Five capacitor terminals in a straight line, 80 mm apart, must be joined to one pole. Each has a flat 12 mm face and an M5 screw from above. The faces lie in one plane, the datum for height. Beyond one end terminal, a vertical cross link 20 mm wide bolts on with M6; its contact face is 15 mm past that terminal's axis and its bolt 26 mm above the datum. The same design serves both poles, turned end for end. The neighbouring line, of opposite pole, is 28.5 mm away, and bare metal must stay 5.5 mm apart. Up to 50 A flows at the linked end, in cabinet air at 60 °C. One terminal place may be empty, leaving a 160 mm span. Yearly need: 8,000.

One bent strip does both jobs, bar and riser, and saves a joint. I choose ETP copper, pierced and cropped from strip of its own width, bent once and tinned to keep the contacts sound against aluminium.

The width is 15 mm: it covers the 12 mm terminal face and leaves 13.5 mm to the next bar. At 2 mm thick the section is 30 mm². Beside a 5.5 mm hole 19 mm² remains, so 50 A gives 2.6 A/mm².

The bar runs 10 mm past the last terminal at its plain end. The other end turns up to 36 mm, the top edge of the link, with a 6.6 mm hole at 26 mm. The bend's inside radius is 2 mm, one thickness, and it starts 8 mm from the nearest hole's edge, so the hole stays round. Clearance in the holes takes up scatter in pitch and bend.

CAD program (build123d, mm):

```python
"""Busbar."""

from build123d import *

PLACES = 5
PITCH = 80
STATIONS = [(i - (PLACES - 1) / 2) * PITCH for i in range(PLACES)]
COPPER_T, BAR_W, BAR_BEND_R = 2, 15, 2
BAR_TAIL, BAR_HEAD, RISER_H = STATIONS[0] - 10, STATIONS[-1] + 15, 36
LINK_W = 20
BOLT_H = RISER_H - LINK_W / 2
M5_HOLE = 5.5
M6_HOLE = 6.6

with BuildPart() as bar:
    with BuildSketch(Plane.YZ):
        with BuildLine():
            FilletPolyline((BAR_TAIL, 0), (BAR_HEAD, 0), (BAR_HEAD, RISER_H), radius=BAR_BEND_R + COPPER_T)
            offset(amount=COPPER_T, side=Side.LEFT)
        make_face()
    extrude(amount=BAR_W / 2, both=True)
    with Locations(*[(0, y) for y in STATIONS]):
        Hole(M5_HOLE / 2)
    with Locations(Plane((0, BAR_HEAD, BOLT_H), z_dir=(0, 1, 0))):
        Hole(M6_HOLE / 2)

result = bar.part
```
